- Spring contact that holds the lower cap of an upright 10 kV fuse link and carries its current. Three per kiosk, 360 a year.
- Fuse: IEC 60282-1, 1.7 kg. The cap is 45 mm in diameter and 33 mm long; above it the body steps out to 53 mm.
- Seat: a flat copper bar, 40 mm wide and 6 mm thick, with an 8.2 mm hole level with the cap's middle. The fuse's axis stands 40 mm off the bar.
- An earthing contact stands 47 mm to one side of the fuse's axis, so the clip must stay inside that, also while it is spread.
- The fuse is pushed in and pulled out square to the bar by hand, without tools, after both its ends are earthed.
- The clip must also carry the fuse's weight.
- Current: 23.1 A in service, with a 50 A fuse.
- Indoor air, unattended for long periods.

The clip has to be spring and conductor in one, so it is a lyre of phosphor bronze strip, 0.8 mm thick and silvered for the contact. It is laser-cut and then formed on a multi-slide with small tools, which 360 a year can bear.

Two round flanks embrace the 45 mm cap. Above a seated cap the mouth narrows to about 36.5 mm, so the fuse snaps in and cannot fall out forward. Each leg is set 6° inward, so that it presses on the cap. Going in, the cap spreads it by 9.8 mm in all, roughly 1.5 x 110 000 x 0.8 x 9.8 / 54² = 440 MPa, which needs spring-hard bronze. Its flared lip then still clears the earthing contact.

The strip is 32.6 mm wide, just short of the cap's 33 mm. The body's step therefore lands on the clip's upper edge after 0.2 mm, and the weight does not hang on friction.

Both legs together offer 52 mm², so 50 A is about 1 A/mm². One 8 mm rivet holds the foot to the bar.

The part in build123d (millimetres):

```python
"""Lower clip, drawn as it sits on the cap: it is formed with each leg leaning 6 degrees further inward.
The bar's face is z = 0, and y runs up along the fuse."""

import math
from build123d import *

FUSE_CAP_D = 45
CLIP_T = 0.8
CLIP_W = 32.6
CLIP_PINCH = 0.2
CLIP_HOLE = 8.2
FUSE_H = 40
Z = Vector(0, 0, 1)
SIDES = (-1, 1)


def polar(radius, angle, about=(0, 0)):
    return (about[0] + radius * math.cos(math.radians(angle)), about[1] + radius * math.sin(math.radians(angle)))


def strip(line, thick, radius=None):
    """The section of a folded strip about its middle line; the inside radius (or a list of them) is one thickness unless given."""
    radii = radius if isinstance(radius, list) else [radius or thick] * len(line)
    points = [Vector(p) for p in line]
    ways = [(b - a).normalized() for a, b in zip(points, points[1:])]
    edges, ends = [], []
    for side in SIDES:
        out = [Vector(-w.Y, w.X) * side * thick / 2 for w in ways]
        last = points[0] + out[0]
        ends.append((last, points[-1] + out[-1]))
        for k, corner in enumerate(points[1:-1]):
            back = (radii[k] + thick / 2) * math.tan(math.radians(ways[k].get_angle(ways[k + 1])) / 2)
            start, end = corner - ways[k] * back + out[k], corner + ways[k + 1] * back + out[k + 1]
            if (start - last).length > 1e-6:
                edges.append(Edge.make_line(last, start))
            edges.append(Edge.make_tangent_arc(start, ways[k], end))
            last = end
        edges.append(Edge.make_line(last, ends[-1][1]))
    return Face(Wire(edges + [Edge.make_line(a, b) for a, b in zip(*ends)]))


def fold(plane, line, thick, width, radius=None):
    """A folded strip whose section lies in the plane, half its width to each side."""
    extrude(plane * strip(line, thick, radius), amount=width / 2, both=True)


def drill(diameter, spots, axis=Z, depth=None):
    with Locations(*[Plane(Vector(spot), z_dir=axis) for spot in spots]):
        Hole(diameter / 2, depth)


hole = CLIP_HOLE

radius, mid = (FUSE_CAP_D + CLIP_T) / 2, CLIP_T / 2
waist = radius / math.cos(math.radians(30)) - CLIP_PINCH
neck, throat = polar(16, 240, (waist, FUSE_H)), polar(16, 120, (waist, FUSE_H))
half = [(neck[0], mid), neck, (waist, FUSE_H), throat, polar(12, 60, throat)]
with BuildPart() as part:
    fold(Plane.XZ, [(-x, z) for x, z in half[::-1]] + half, CLIP_T, CLIP_W, [2.4, FUSE_CAP_D / 2, 2.4, 2.4, 2.4, 2.4, FUSE_CAP_D / 2, 2.4])
    drill(hole, [(0, 0)], depth=5)

result = part.part
```
